The yoke carries a drone's camera between a pitch motor and a bearing, and turns on the roll motor behind. From the crossing of the axes, x to the motor's side, +y rearward and z up, the camera fills x = ±17 and sweeps a 22.2 mm radius overhead, and 23.7 mm behind. Its lug, 12.4 to 15.5 mm from the pitch axis, reaches out to x = 20.6 round the motor, and must stop the pitch at both ends against the sides of a 15 mm deep leg above that axis. The pitch motor, 23 mm across, runs from x = 18 to 24, with M2 threads on an 11 mm square in its outer face. The bearing is 3 x 7 x 3 mm, its inner face at x = -20. The roll motor's turning face is at y = 29, with M2 threads on a 10 mm square. A fixed 4 mm post, 14.5 mm below the roll axis from y = 28 to 38, must stop roll at 48 degrees each way. The arm that bears the post also passes overhead, at z = 34.5. Two leads, up to 1.6 mm thick, run from the roll shaft to the pitch motor. Landing load is 23 N. We make 60 a year, for use outdoors.

An arch, a rear strap, lead channels and stops in one small piece suit sintered PA12, which needs no tool at 60 a year. The bearing's seat is reamed afterwards in line with the motor's pocket, because sintered bores scatter too much for a bearing.

The arch is 15 mm deep and its inside top lies at 23.5 mm, 1.3 over the camera's sweep. The sides of its leg over the motor stop the camera's lug, and its outer corners, rounded by 9 mm, roll past 1.1 mm under the arm. The motor drops into a 6 mm pocket with a 2 mm wall behind it for the screws. The bearing rests against a 1 mm shoulder.

The rear strap is 20 mm wide and 4 thick, slotted 3.6 mm for the leads. With 23 N at 27 mm it sees about 21 MPa at the upper screw holes, against some 45 for the material. The leads go on in a groove 1.8 mm deep over the top. Two horns, 4 mm wide, meet the fixed post at 48 degrees.

CAD program (FreeCAD, mm):

```python
"""Camera yoke."""

import math

import FreeCAD as App
import Part
from FreeCAD import Vector

BEARING_683 = (3, 7, 3)
ROLL_LIMIT = 48
YOKE_LEFT, YOKE_RIGHT, YOKE_TOP, YOKE_DEEP, YOKE_CORNER = (-23.5, -19), (18, 26), (23.5, 26.5), 15, 9
YOKE_INSIDE_R = (4, 2)  # left and right; the right corner is tighter, so that the camera's fins pass it
YOKE_BACK, YOKE_STRAP, STRAP_Z, WIRE_WAY, WIRE_BEND = (25, 29), 20, 22.5, (3.6, 1.8), 5
PITCH_SEAT, PITCH_SHOULDER = BEARING_683[1] + 0.1, (5.6, 1)  # reamed, with room for the adhesive; the shoulder's bore and thickness
ROLL_MOTOR = (22, 9, 3, 11, 10, 7)
PITCH_MOTOR = (23, 6, 2.3, 11, 0, 6)
M2_HOLE = 2.2
M2_CSK = 3.8
STOP_D = 4
STOP_LAND = 3.5
ROLL_STOP_R, HORN_W, HORN_L = 14.5, 4, 8
FAR = 400
X, Y = Vector(1, 0, 0), Vector(0, 1, 0)


def square(side):
    return [(sx * side / 2, sy * side / 2) for sx in (1, -1) for sy in (1, -1)]


def rounded(*corners):
    """A face with square corners, each given as its point and radius."""
    points = [p for p, r in corners]
    bends = []
    for i, (p, r) in enumerate(corners):
        a = (points[i - 1] - p).normalize()
        b = (points[(i + 1) % len(points)] - p).normalize()
        bends.append((p + a * r, p + (a + b) * (r * (1 - math.sqrt(0.5))), p + b * r))
    edges = []
    for i, (start, middle, end) in enumerate(bends):
        edges.append(Part.LineSegment(bends[i - 1][2], start).toShape())
        if corners[i][1] > 0:
            edges.append(Part.Arc(start, middle, end).toShape())
    return Part.Face(Part.Wire(edges))


def arch(x0, x1, top, width, *radii):
    """With one radius for both upper corners, or one for each."""
    y = -width / 2
    face = rounded((Vector(x0, y, 0), 0), (Vector(x1, y, 0), 0), (Vector(x1, y, top), radii[-1]), (Vector(x0, y, top), radii[0]))
    return face.extrude(Y * width)


def countersunk(r, sink_r, depth, at, way):
    """A hole with a 90 degree countersink."""
    return Part.makeCylinder(r, depth, at, way).fuse(Part.makeCone(sink_r, r, sink_r - r, at, way))


wide, deep = WIRE_WAY
bend = WIRE_BEND + wide / 2
floor = YOKE_TOP[1] - deep
groove = arch(bend, YOKE_RIGHT[1] + 1, YOKE_TOP[1] + 1, wide, 0, YOKE_CORNER + 1)
groove = groove.cut(arch(0, YOKE_RIGHT[1] - deep, floor, 2 * wide, 0, YOKE_CORNER - deep))
inner, outer = bend - wide / 2, bend + wide / 2
c = math.sqrt(0.5)
turn = Part.Wire([
    Part.Arc(Vector(bend, bend - outer, floor), Vector(bend - outer * c, bend - outer * c, floor), Vector(bend - outer, bend, floor)).toShape(),
    Part.Arc(Vector(bend - outer, bend, floor), Vector(0, bend + wide / 2, floor), Vector(bend - inner, bend, floor)).toShape(),
    Part.Arc(Vector(bend - inner, bend, floor), Vector(bend - inner * c, bend - inner * c, floor), Vector(bend, bend - inner, floor)).toShape(),
    Part.Arc(Vector(bend, bend - inner, floor), Vector(bend + wide / 2, 0, floor), Vector(bend, bend - outer, floor)).toShape(),
])
groove = groove.fuse(Part.Face(turn).extrude(Vector(0, 0, 2 * deep))).removeSplitter()  # the leads' turn

yoke = arch(YOKE_LEFT[0], YOKE_RIGHT[1], YOKE_TOP[1], YOKE_DEEP, YOKE_CORNER)
x = -YOKE_STRAP / 2
back = rounded(
    (Vector(x, 0, STRAP_Z), 0),
    (Vector(x, YOKE_BACK[0], STRAP_Z), YOKE_CORNER - 4),
    (Vector(x, YOKE_BACK[0], 0), 0),
    (Vector(x, YOKE_BACK[1], 0), 0),
    (Vector(x, YOKE_BACK[1], YOKE_TOP[1]), YOKE_CORNER),
    (Vector(x, 0, YOKE_TOP[1]), 0),
)
yoke = yoke.fuse(back.extrude(X * YOKE_STRAP)).removeSplitter()
yoke = yoke.cut(arch(YOKE_LEFT[1], YOKE_RIGHT[0], YOKE_TOP[0], YOKE_DEEP, *YOKE_INSIDE_R))
for way, r, thick in ((X, YOKE_DEEP / 2, YOKE_LEFT), (X, PITCH_MOTOR[0] / 2, YOKE_RIGHT), (Y, YOKE_STRAP / 2, YOKE_BACK)):
    yoke = yoke.fuse(Part.makeCylinder(r, thick[1] - thick[0], way * thick[0], way))
yoke = yoke.removeSplitter()

# two horns meet the roll stop's post
for s in (1, -1):
    y, z = YOKE_BACK[0], s * (STOP_D + HORN_W) / 2
    length = ROLL_STOP_R + STOP_LAND
    horn = rounded(
        (Vector(0, y, z - HORN_W / 2), 1),
        (Vector(length, y, z - HORN_W / 2), 1),
        (Vector(length, y, z + HORN_W / 2), 1),
        (Vector(0, y, z + HORN_W / 2), 1),
    ).extrude(Y * HORN_L)
    horn.rotate(Vector(0, 0, 0), Vector(0, -1, 0), s * ROLL_LIMIT - 90)
    yoke = yoke.fuse(horn)
yoke = yoke.removeSplitter()
yoke = yoke.cut(Part.makeCylinder(ROLL_MOTOR[0] / 2 + 1, HORN_L, Y * YOKE_BACK[1], Y))

seat = X * YOKE_RIGHT[0]
yoke = yoke.cut(Part.makeCylinder(PITCH_MOTOR[0] / 2 + 0.3, PITCH_MOTOR[1], seat, X))
yoke = yoke.cut(Part.makeCylinder(PITCH_MOTOR[5] / 2, FAR, seat, X))
yoke = yoke.cut(Part.makeBox(FAR, wide, PITCH_MOTOR[0] / 2 + 1, Vector(YOKE_RIGHT[0], -wide / 2, 0)))

seat = X * YOKE_LEFT[0]
yoke = yoke.cut(countersunk(PITCH_SEAT / 2, PITCH_SEAT / 2 + 0.3, YOKE_LEFT[1] - YOKE_LEFT[0] - PITCH_SHOULDER[1], seat, X))
yoke = yoke.cut(Part.makeCylinder(PITCH_SHOULDER[0] / 2, YOKE_DEEP, seat, X))
yoke = yoke.cut(groove)
yoke = yoke.cut(Part.makeBox(wide, FAR, FAR, Vector(-wide / 2, YOKE_DEEP / 2, -wide / 2)))

screws = [(Vector(YOKE_RIGHT[1], a, b), -X) for a, b in square(PITCH_MOTOR[3])]
screws += [(Vector(a, YOKE_BACK[0], b), Y) for a, b in square(ROLL_MOTOR[4])]
for at, way in screws:
    yoke = yoke.cut(countersunk(M2_HOLE / 2, M2_CSK / 2, YOKE_BACK[1] - YOKE_BACK[0], at, way))

result = yoke.removeSplitter()
Part.show(result)
```
